A tracked crane has a hollow crossbeam at each end, and this plate closes the beam's underside. From the plate's centre, two vertical leg pivots stand 540 mm to either side. Each has a welded bearing ring of 76 mm outside diameter, inside a post of 152 mm. Two upright webs, 144 mm over their outer faces, run from post to post on top. Below, two frame rails 100 mm wide are welded on, 290 mm to either side of the centre. The leg pulls the ring outward with up to 416 kN, and its bracket sweeps round the beam's end at 88 mm from the pivot. In the rear beam, hoses drop through in a row 330 by 50 mm, centred 40 mm from the middle; the front beam has none. Outdoor use; 40 a year.

The pull at the bearing ring sets the section. I take 20 mm S355 plate, 160 mm wide. Beside the ring's 76.4 mm hole, (160 − 76.4) × 20 = 1,672 mm² remains, so 416 kN gives 249 MPa. That is below yield but not generous, so I don't go narrower.

The ends are half-rounds of 80 mm radius about the pivots. They clear the sweeping bracket by 8 mm through its whole swing. The width also leaves 8 mm outside each web and 4 mm round each post for welding.

A slot of 370 by 56 mm, 40 mm off centre, passes the hoses. The front beam doesn't need it, but cutting it in both keeps one part for both ends. Everything is a flat contour, so the laser makes it in one setting. The ring's hole has 0.2 mm of gap all round for the weld; the bearing itself is bored in the ring afterwards. Paint protects it.

The model, in FreeCAD:

```python
"""Lower beam flange."""

import FreeCAD as App
import Part
from FreeCAD import Vector

PIVOT_Y = 540
BEAM_W = 160
BEAM_FLANGE = 20
HAND_VALVE_Y = 40
SWING_PIN = 60
BEARER_GAP = 200
HUB = {30: (54, BEARER_GAP - 2), 40: (66, 40), 50: (76, 40), 60: (76, 40)}  # outside, length
WELD_GAP = 0.2


def slot(length, width, y=0):
    """A round-ended plate along y, of this overall length, centred on (0, y)."""
    r = width / 2
    low, high = y - length / 2 + r, y + length / 2 - r
    edges = [
        Part.LineSegment(Vector(r, low, 0), Vector(r, high, 0)).toShape(),
        Part.Arc(Vector(r, high, 0), Vector(0, high + r, 0), Vector(-r, high, 0)).toShape(),
        Part.LineSegment(Vector(-r, high, 0), Vector(-r, low, 0)).toShape(),
        Part.Arc(Vector(-r, low, 0), Vector(0, low - r, 0), Vector(r, low, 0)).toShape(),
    ]
    return Part.Face(Part.Wire(edges)).extrude(Vector(0, 0, BEAM_FLANGE))


flange = slot(2 * PIVOT_Y + BEAM_W, BEAM_W)
for s in (-1, 1):
    pivot = Vector(0, s * PIVOT_Y, 0)
    flange = flange.cut(Part.makeCylinder(HUB[SWING_PIN][0] / 2 + WELD_GAP, BEAM_FLANGE, pivot))

# the hand valve's hoses come up through the beam
flange = flange.cut(slot(370, 56, -HAND_VALVE_Y))

result = flange
Part.show(result)
```
